The rotor belts on the mower's left side are tightened by an idler pulley that slides along a slot in a 5 mm steel plate. Design the distance piece between plate and pulley.

Take the plate's outer face as datum. The pulley's inner hub must start 17.5 from it, so that its grooves line up with the belts. That hub is 20 in diameter and does not turn. The pulley's body does; it begins 1.5 further out than the hub's end.

The slot is 11 wide. An M10 bolt passes through hub, distance piece and slot, and clamps them with about 25 kN. That grip alone keeps the pulley from sliding under belt pull. One is needed per machine, 400 a year, in a dusty place behind a guard.

The clamp force has to land on the two strips beside the slot, and this decides the diameter. With 0.5 chamfers, a ring as small as the hub, 20, would leave 87 mm² there and press at 288 MPa. At 24 it has 172 mm² and presses at 145 MPa, so the plate does not sink under it.

At 24 the ring also stands under the turning body of the pulley, but that body starts 1.5 further out and clears it.

The length is 17.5, as the belt line asks. Both ends are faced on the lathe, because an end out of square would tilt the pulley and run the belts off. The bore is 10.5, close to the bolt, which keeps the ring centred. C45 bar takes the clamp load with ease, and small chamfers keep burrs off the faces.

The part in CadQuery (millimetres):

```python
"""Tensioner spacer."""

import cadquery as cq

PLATE = 5
PULLEY_W = 35
SIDE_BELT_Y = 379
JOCKEY_W = 38
HEAD_Y = 350  # inner face of the side plates
HEAD_OUT = HEAD_Y + PLATE

TENSIONER_Y = SIDE_BELT_Y + (PULLEY_W - JOCKEY_W) / 2
outer = 24
inner = 10.5
length = TENSIONER_Y - HEAD_OUT - PLATE
edge = 0.5

result = (
    cq.Workplane("XY")
    .circle(outer / 2)
    .circle(inner / 2)
    .extrude(length)
    .edges("%CIRCLE")
    .chamfer(edge)
)
```
